Flat oval steel tubes prop a folding pull-up bar, and their sawn ends need closing. One plug should fit both ends of the tube.

What it meets:
- the tube, 40 × 20 mm outside and 37 × 17 mm inside;
- at one end, a 15 mm sleeve that crosses the bore between the flat sides, its axis 12 mm from the tube's end;
- at the other, a 16 mm pin in the same direction, 16 mm from the end;
- at the sleeve's end, a steel web 25 mm from the sleeve's axis, past which the plugged end must swing;
- at the pin's end, a painted surface along which the plug slides each time the bar is set up, and which it must not scratch.

It must stay in by itself, in damp rooms. 80,000 a year.

Sliding on paint calls for a soft material, and a soft plug can also hold itself by squeeze. I mould it in TPE, parted under the head.

The head follows the tube's 40 × 20 mm outline and is 2 mm thick, with its edge rounded by 1 mm. That rounding matters at the sleeve's end: the corner sweeps √(13² + 19²) + 1 = 24 mm, inside the web's 25 mm.

The skirt is 12 mm deep with a 2 mm wall. Under the head it is 0.3 mm oversize on each side. Draft of 1 degree brings that down to about 0.1 mm at the far end, where a chamfer helps it start.

A round notch of 8.5 mm radius, centred 12 mm from the tube's end, is cut across the skirt. It clears the sleeve by 1 mm all round. The pin lies deeper and fits the same notch, so one mould serves both ends.

CAD program (CadQuery, mm):

```python
"""Strut plug. The tube's end is z = 0; the skirt is notched round the sleeve or the pin."""

import cadquery as cq

OVAL_W, OVAL_H = 20, 40
OVAL_WALL = 1.5
STRUT_PLUG_WALL, STRUT_PLUG_DEEP, STRUT_PLUG_BITE, STRUT_PLUG_DRAFT = 2, 12, 0.3, 1
PIN_D = 16
NOTCH_PLAY = 0.5  # added to the pin's radius; the pin itself lies deeper than the notch's centre

inset = 2 * (OVAL_WALL - STRUT_PLUG_BITE)

# The skirt's wall thins from both sides towards its end
skirt = (
    cq.Workplane("XY")
    .slot2D(OVAL_H - inset, OVAL_W - inset, 90)
    .extrude(-STRUT_PLUG_DEEP, taper=STRUT_PLUG_DRAFT)
    .faces("<Z")
    .edges()
    .chamfer(2 * STRUT_PLUG_BITE)
)
bore = (
    cq.Workplane("XY")
    .slot2D(OVAL_H - inset - 2 * STRUT_PLUG_WALL, OVAL_W - inset - 2 * STRUT_PLUG_WALL, 90)
    .extrude(-STRUT_PLUG_DEEP, taper=-STRUT_PLUG_DRAFT)
)
notch = (
    cq.Workplane("YZ")
    .center(0, -STRUT_PLUG_DEEP)
    .circle(PIN_D / 2 + NOTCH_PLAY)
    .extrude(OVAL_W / 2, both=True)
)
cap = (
    cq.Workplane("XY")
    .slot2D(OVAL_H, OVAL_W, 90)
    .extrude(STRUT_PLUG_WALL)
    .faces(">Z")
    .edges()
    .fillet(STRUT_PLUG_WALL / 2)
)

result = skirt.cut(bore).cut(notch).union(cap)
```
